Datum: the robot's centre at floor level; forward is -y, z is up, mm.
- Job: closes the front of a floor robot's white top deck round its lidar turret, and keeps two buttons and the lid's two hinge pins in place.
- Shell: a level ledge at z 74.2, out to a radius of 164.5. The deck's surface is z 77.
- Fixing: six round cups are sunk in the ledge at (±101, -79), (±130, -82) and (±44, -148), 5.8 across at the mouth and 5.6 at the floor. The floor is at z 68.5 and 2 thick, and a 2.2 x 6.5 thread-forming screw comes up through a 2.4 hole in it.
- Bumper: its inner edge surrounds this part, with a radius of 167.8 about (0, -1). A knock moves it 3 toward +y, or 2.2 sideways.
- Lid: meets this part along y -70.7.
- Turret: a fixed skirt of radius 48 about (0, -90).
- Buttons: 15.6 across at (±67.3, -83), each with a flange of 18 whose top is at z 74.1. They move 0.4 down.
- Hinge pins: 3 x 20, along x, centred on (±89, -88) at z 71, in beds that are open upward. The hinge fills the middle 10 mm of each.
- Load: a user lifts the 3.6 kg robot by its open lid, which is 18 N upward on each pin.
- Visible indoors; 100,000 a year.

The panel is seen from above and must hold things down from below, so everything that works sits on its underside. It is injection moulded in ABS with a 2.5 skin.

- The outer radius of 165.5 leaves 3.3 at the nose, so the bumper still has 0.3 to spare when it is pushed right in. The turret cut has a radius of 52, 4 clear of the skirt, and is dished out to 58.5.
- Button holes of 16.2 leave 0.3 all round and still cover the 18 flange.
- Two small keepers stand over each pin, 7.8 either side of its middle and so clear of the hinge. They end 0.06 above the pin.
- Six bosses take screws from below, so none shows. One stands 15 from each pin: 18 N x 15 on a strip 20 wide gives 270/(20 x 2.5²/6) = 13 MPa, which ABS bears.
- The gate is on the straight edge, where the lid hides its scar.

CAD program (CadQuery, mm):

```python
"""Front panel."""

from math import radians, tan
import cadquery as cq


def both(*places):
    """Each place on the left, then on the right."""
    return [(side * x, y) for side in SIDES for x, y in places]


SIDES = (1, -1)
SMALL_PILOT = 1.75
TOP = 77
PANEL_Z = 74.5
LID_R = 165.5
SEAM_Y = -70.7
SEAM = 0.6
BUTTONS = both((67.3, -83))
BUTTON_D = 15.6
PANEL_SCREWS, PANEL_BOSS_Z = both((101, -79), (130, -82), (44, -148)), 68.5
HINGE_X = 89
HINGE_Y = -88
HINGE_Z = 71
HINGE_PIN_L = 20
TURRET_Y = -90
DISH_R = 58.5
NOTCH_R = 52


def spun(*corners, at):
    """Revolves corners (r, z) about z."""
    solid = cq.Workplane("XZ").polyline(corners).close().revolve().val()
    return cq.Workplane("XY").pushPoints(at).eachpoint(lambda loc: solid.moved(loc))


def top_disc(y0, y1):
    """The part between y0 and y1 of the disc that lid and front panel form, dished round the turret."""
    disc = (
        cq.Workplane("XY", origin=(0, 0, PANEL_Z))
        .circle(LID_R)
        .extrude(TOP - PANEL_Z)
        .faces(">Z")
        .edges()
        .fillet(1.2)
    )
    strip = cq.Workplane("XY").box(400, y1 - y0, 10, centered=(True, False, False)).translate((0, y0, 70))
    dish = spun(
        (0, 70),
        (NOTCH_R, 70),
        (NOTCH_R, TOP - 1.3),
        (NOTCH_R + 1.5, TOP - 0.8),
        (DISH_R - 0.4, TOP - 0.4),
        (DISH_R, TOP),
        (0, TOP),
        at=[(0, TURRET_Y)],
    )
    return disc.intersect(strip).cut(dish)


seam = SEAM_Y - SEAM / 2
seam_bevel = (
    cq.Workplane("YZ")
    .polyline([(seam, TOP - 0.5), (seam + 1, TOP + 1), (seam - 0.5, TOP)])
    .close()
    .extrude(170, both=True)
)
button_holes = spun(
    (0, 70),
    (BUTTON_D / 2 + 0.3, 70),
    (BUTTON_D / 2 + 0.3, TOP - 0.5),
    (9, TOP),
    (0, TOP),
    at=BUTTONS,
)
bosses = spun(
    (0, PANEL_Z),
    (5.2 / 2, PANEL_Z),
    (5.2 / 2 - (PANEL_Z - PANEL_BOSS_Z) * tan(radians(1)), PANEL_BOSS_Z),
    (0, PANEL_BOSS_Z),
    at=PANEL_SCREWS,
)
pilots = (
    cq.Workplane("XY", origin=(0, 0, PANEL_BOSS_Z))
    .pushPoints(PANEL_SCREWS)
    .circle(SMALL_PILOT / 2)
    .extrude(PANEL_Z - PANEL_BOSS_Z)
)

# keepers over the hinge pins
keeper_x = HINGE_PIN_L / 2 - 2.2
keepers = (
    cq.Workplane(cq.Plane((0, HINGE_Y, PANEL_Z), (1, 0, 0), (0, 0, -1)))
    .pushPoints([(side * HINGE_X + x, 0) for side in SIDES for x in (-keeper_x, keeper_x)])
    .rect(3, 2.6)
    .extrude(PANEL_Z - (HINGE_Z + 1.56), taper=1)
)

result = (
    top_disc(-200, seam)
    .cut(seam_bevel)
    .cut(button_holes)
    .union(bosses)
    .cut(pilots)
    .union(keepers)
)
```
